Over each drive wheel of the robot a coil spring pushes the wheel's arm to the floor. Please design what holds the spring's upper end.

It goes under a steel bridge, 1.9 mm sheet and 30 mm wide, with a flat underside that can have a hole in the middle. That underside is 42 mm above the spring's lower seat. The spring is 22 mm outside, of 2 mm wire, and must be 40 mm long as fitted. In use it works between about 31 and 50 mm and pushes with 17 to 63 N. Its foot moves with the arm, by up to 8 mm fore and aft, so the upper end must stay centred without binding the coils. Some damp reaches it. 600 a year.

The load is only 63 N, so location decides the shape: a spigot inside the spring, with a flange above it. Both are round, so it is turned from aluminium bar in one go.

The spring's bore is 22 − 2 × 2 = 18 mm. A 17 mm spigot leaves 1 mm of play, which centres the end coil but is too little for the coils below it to lean as the foot moves. With the spring 31 mm long and its foot 8 mm aside, they stand about 8 × 8 / 31 = 2.1 mm aside at the spigot's end. The play is only 0.5 mm on each side, and the foot can pull the end coil across until that is gone too, so beside a spigot that is 17 mm all the way down they would lack 1.6 to 2.1 mm of room and rub there. The spigot therefore keeps its 17 mm for only the first 2 mm under the flange, where the end coil lies flat, and then tapers to 12 mm at its end, which gives the coils (17 − 12) / 2 = 2.5 mm there even with the end coil pulled across. Between the two flat end coils the spring leans about 8 / (31 − 2 × 2) = 0.3 mm in each millimetre of height, and the taper draws back faster, by 2.5 / 6 = 0.4 mm, so the coils clear it all the way down. Inside its chamfer that end is still 11 mm wide, enough for the 10.5 mm head of an M6 button screw. It reaches 8 mm below the flange, and at the spring's shortest, 31 mm, that still leaves about 23 mm beneath for the screw's head and the moving arm. The free end has a 0.5 mm chamfer, so the spring finds it when the arm is offered up from below.

The flange is 2 mm thick, which brings the 42 mm space down to the 40 mm that the spring needs. At 26 mm across it covers the end coil and stays within the bridge. A 6.6 mm bore takes one M6 screw up through the bridge.

CAD program (build123d, mm):

```python
"""Spring seat. Centres the spring's upper end; its top is at z = 0."""

from build123d import *

HIGH = (Align.CENTER, Align.CENTER, Align.MAX)
CLEAR = {3: 3.4, 4: 4.5, 5: 5.5, 6: 6.6}  # clearance holes
LEAD_IN = 0.5
SPRING_SEAT = (17, 10)
SEAT_LAND, SEAT_TIP = 2, 12  # the spigot keeps its width this far under the flange, then tapers to this, so that the coils can lean
SEAT_FLANGE = (26, 2)

with BuildPart() as seat:
    Cylinder(SPRING_SEAT[0] / 2, SEAT_FLANGE[1] + SEAT_LAND, align=HIGH)
    with Locations((0, 0, -SEAT_FLANGE[1] - SEAT_LAND)):
        Cone(SEAT_TIP / 2, SPRING_SEAT[0] / 2, SPRING_SEAT[1] - SEAT_FLANGE[1] - SEAT_LAND, align=HIGH)
    chamfer(seat.edges().sort_by(Axis.Z)[0], LEAD_IN)
    Cylinder(SEAT_FLANGE[0] / 2, SEAT_FLANGE[1], align=HIGH)
    Hole(CLEAR[6] / 2)

result = seat.part
```
